Stub axle for a guide roller on a cradle wall, 600 a year. Zero is the wall's outer face; the wall is 1.5 mm stainless sheet with a 6 mm hole, and its inner face must stay flush.

The roller runs on two 625 bearings side by side, with a 5 mm bore. The first one's inner ring must bear on your part at 22.8 mm. The pair measures 9.76 to 10 mm over its rings. In front of the bearings the roller's hub reaches 3 mm back toward the wall. It holds a circlip whose lugs leave a 9.2 mm opening, and both turn with the roller.

The middle of the tread is at 29.15 mm. An operator's lean puts 50 N there, across the axle. Technicians must be able to take the roller off from outside with one hand tool, and nothing may work loose.

The axle is welded to the wall and never comes off; only the roller does. So it is 304, turned in steps. A 5.9 mm spigot fills the wall's hole and is TIG welded flush inside.

The shank is 12 mm thick, which gives a broad shoulder against the thin wall. Before the roller it tapers to an 8 mm neck, 4.5 mm long. The neck passes the circlip's lugs with 0.6 mm to spare all round, and its end is the shoulder for the inner ring.

The journal is 4.99 mm across and 9.5 mm long. That is shorter than the narrowest pair of rings, so a washer and an M3 screw in the axle's end always clamp the rings, not the journal. The screw goes in with threadlocker of a removable grade, so it can't work loose, yet a hex key undoes it. The blind thread is 7.5 mm deep.

The weakest section is the spigot at the wall. If it carries the bending alone, that is 50 N × 29.15 mm / 20.2 mm³ = 72 MPa, well under the 205 MPa yield of 304.

The model, in FreeCAD:

```python
"""Roller axle. Reaches from the wall to the roller"""

import FreeCAD as App
import Part
from FreeCAD import Vector

pitch = {1.6: 0.35, 2: 0.4, 2.5: 0.45, 3: 0.5, 4: 0.7, 5: 0.8, 6: 1}
edge_break = 0.3
sheet_t = 1.5
wall_y = 53
bearing_w = 5
roller_w = 12.7
roller_y = 90
roller_web = roller_w - 2 * bearing_w
axle_d = 12
axle_neck_d = 8
axle_neck_l = 4.5
spigot_d = 5.9
journal_d, axle_thread_deep, axle_drill_deep = 4.99, 7.5, 9.5
axle_journal_l = 2 * bearing_w - 0.5  # short of the narrowest pair of rings (ISO 492: 9.76), so that the screw clamps them
axle_y = wall_y + sheet_t
axle_l = roller_y - roller_web - 2 * bearing_w - axle_y


def spigot():
    """Half section of the end that is welded into the cradle's wall, whose outer face is Z = 0."""
    return [(0, -sheet_t), (spigot_d / 2 - edge_break, -sheet_t), (spigot_d / 2, edge_break - sheet_t), (spigot_d / 2, 0)]


neck, tip = axle_l - axle_neck_l, axle_l + axle_journal_l
section = [*spigot(), (axle_d / 2, 0), (axle_d / 2, neck - (axle_d - axle_neck_d) / 2), (axle_neck_d / 2, neck), (axle_neck_d / 2, axle_l),
           (journal_d / 2, axle_l), (journal_d / 2, tip - edge_break), (journal_d / 2 - edge_break, tip), (0, tip)]
profile = Part.Face(Part.makePolygon([Vector(x, 0, z) for x, z in section + section[:1]]))
axle = profile.revolve(Vector(0, 0, 0), Vector(0, 0, 1), 360)
for radius, depth in ((3 / 2, axle_thread_deep), ((3 - pitch[3]) / 2, axle_drill_deep)):
    axle = axle.cut(Part.makeCylinder(radius, depth, Vector(0, 0, tip), Vector(0, 0, -1)))

result = axle
Part.show(result)
```
